This piece joins a drone's arm tube to its folding joint. Datum: x outward along the tube's axis, y sideways, z up, with both joint pins at x = 0.

It swings in a fork mouth 50 mm high whose web stands at x = -18; the web is the stop for the open arm. The 12 mm hinge pin is at y = 38, the 10 mm lock pin at y = -38. Folded 45 or 90 degrees towards +y, the arm is locked by the same pin at (27, 30), measured on the arm. At the end of its fold, its side must touch a round post, 10 mm in diameter, whose centre is then at (40, 40), also measured on the arm.

The carbon tube is 40 mm outside, 36 inside, and starts at x = -7; its sides may be drilled. Power leads run through it and bend as the arm folds. Rotors lift with 565 N at x = 680. Outdoors, folded daily; 400 a year.

Lift gives 565 x 0.68 = 384 N m at the pins, so the root is one milled block of 7075. It is 49.8 mm high, 0.2 less than the mouth, which keeps the arm from rocking yet lets it turn.

The hinge hole is bored 14 mm for dry bushes on the 12 mm pin. The ear's two outer corners stay within 15 mm of the pin, so they clear the web as the arm folds. The back stops 0.15 mm short of the web, so the lock pin enters before the faces meet.

The tube sits 77 mm deep in a 40.1 mm bore. A slit on one side and two M5 screws clamp it. On the other side two M5 screws end in the tube's wall, at mid-height where bending stress is least, and stop it sliding or turning.

Past the ears the sleeve is slimmer, to save weight. The lead passage keeps the tube's 36 mm, with a 2 mm chamfer where the leads bend.

CAD program (build123d, mm):

```python
"""Arm root."""

from build123d import *

CLEAR = {3: 3.4, 4: 4.5, 5: 5.5, 6: 6.6}  # ISO 273 medium
LEAD = 0.5  # lead-in chamfers
SLIT, SAW_D, SAW_OFF = 1.5, 50, 6.5  # clamp slits: width, the saw, and its centre outside the lug
PINCH_SEAT = 6  # pinch screws bear this far above the slit's middle
BAY = 62
HINGE_AT = 310
TUBE_FROM = 303
TUBE_D, TUBE_WALL, TUBE_SEAT = 40, 2, 40.1  # the tube stock comes ground to h9
HINGE_Y = 38
LOCK_D = 10
BUSH_D = 14
FORK_WEB = -18
CHEEK_T = 6
ROOT_H, ROOT_END, ROOT_SLEEVE, ROOT_SIDES = BAY - 2 * CHEEK_T - 0.2, 70, 36, (-26, 35)
ROOT_BACK, ROOT_MOUTH = FORK_WEB + 0.15, 2  # the lock pin goes in before the root meets the web
ROOT_DOGS = (46, 60)
ROOT_PINCH = (45, 61)
ROOT_PINCH_Y = 27.5
ROOT_STOW = (27, 30)  # takes the lock pin when the arm is stowed
DOWN = (Align.CENTER, Align.CENTER, Align.MAX)
PX = (1, 0, 0)
NX = (-1, 0, 0)
NY = (0, -1, 0)
PZ = (0, 0, 1)
BOTH = (1, -1)


def facing(at, normal=PZ):
    """A place on a face; its z looks out of the face."""
    return Location(Plane(at, z_dir=normal))


def bore(d, depth):
    Cylinder(d / 2, depth, align=DOWN, mode=Mode.SUBTRACT)


def lead_in(d, size=LEAD):
    Cone(d / 2, d / 2 + size, size, align=DOWN, mode=Mode.SUBTRACT)


def outline(points, r=0):
    with BuildSketch() as sketch:
        Polygon(*points, align=None)
        if r:
            fillet(sketch.vertices(), r)
    return sketch.sketch


def saw_cut(plane, start, end):
    """A clamp's slit, as the saw leaves it between two places of its centre."""
    with BuildSketch(plane) as path:
        SlotCenterPoint(((start[0] + end[0]) / 2, (start[1] + end[1]) / 2), end, SAW_D)
    extrude(path.sketch, amount=SLIT / 2, both=True, mode=Mode.SUBTRACT)


ROOT_SAW = [(x, ROOT_SIDES[1] + SAW_OFF) for x in (ROOT_PINCH[0], ROOT_END + SAW_D)]

h, (back, side) = ROOT_H / 2, ROOT_SIDES
with BuildPart() as root:
    with BuildSketch():
        add(outline([(ROOT_BACK, -27), (-11, -49), (11, -49), (19, back), (ROOT_END, back), (ROOT_END, side), (ROOT_SLEEVE + 2, side), (8, 50), (-8, 50), (ROOT_BACK, 30)]))
        fillet([v for v in vertices() if v.X < ROOT_END], 6.5)
    extrude(amount=h, both=True)
    with BuildSketch(Plane.YZ.offset(ROOT_SLEEVE)):  # the sleeve is slimmer than the ears
        Rectangle(100, 100)
        add(outline([(back, -10), (-9, -h), (9, -h), (side, -10), (side, 10), (9, h), (-9, h), (back, 10)], 6), mode=Mode.SUBTRACT)
    extrude(amount=ROOT_END, mode=Mode.SUBTRACT)
    with Locations(facing((ROOT_END, 0, 0), PX)):
        bore(TUBE_SEAT, ROOT_END + HINGE_AT - TUBE_FROM)
        bore(TUBE_D - 2 * TUBE_WALL, ROOT_END - FORK_WEB)
        lead_in(TUBE_SEAT)
    with Locations(facing((ROOT_BACK, 0, 0), NX)):  # the leads bend over this edge
        lead_in(TUBE_D - 2 * TUBE_WALL, ROOT_MOUTH)
    for p, d in (((0, HINGE_Y), BUSH_D), ((0, -HINGE_Y), LOCK_D), (ROOT_STOW, LOCK_D)):
        with Locations((*p, h)):
            bore(d, ROOT_H)
        with Locations(*[facing((*p, s * h), (0, 0, s)) for s in BOTH]):
            lead_in(d)
    with Locations(*[facing((x, back, 0), NY) for x in ROOT_DOGS]):
        bore(5, -back)
    with Locations(*[(x, ROOT_PINCH_Y, h) for x in ROOT_PINCH]):
        bore(10, h - PINCH_SEAT)
        bore(CLEAR[5], h)
        bore(5, ROOT_H)
    saw_cut(Plane.XY, *ROOT_SAW)

result = root.part
```
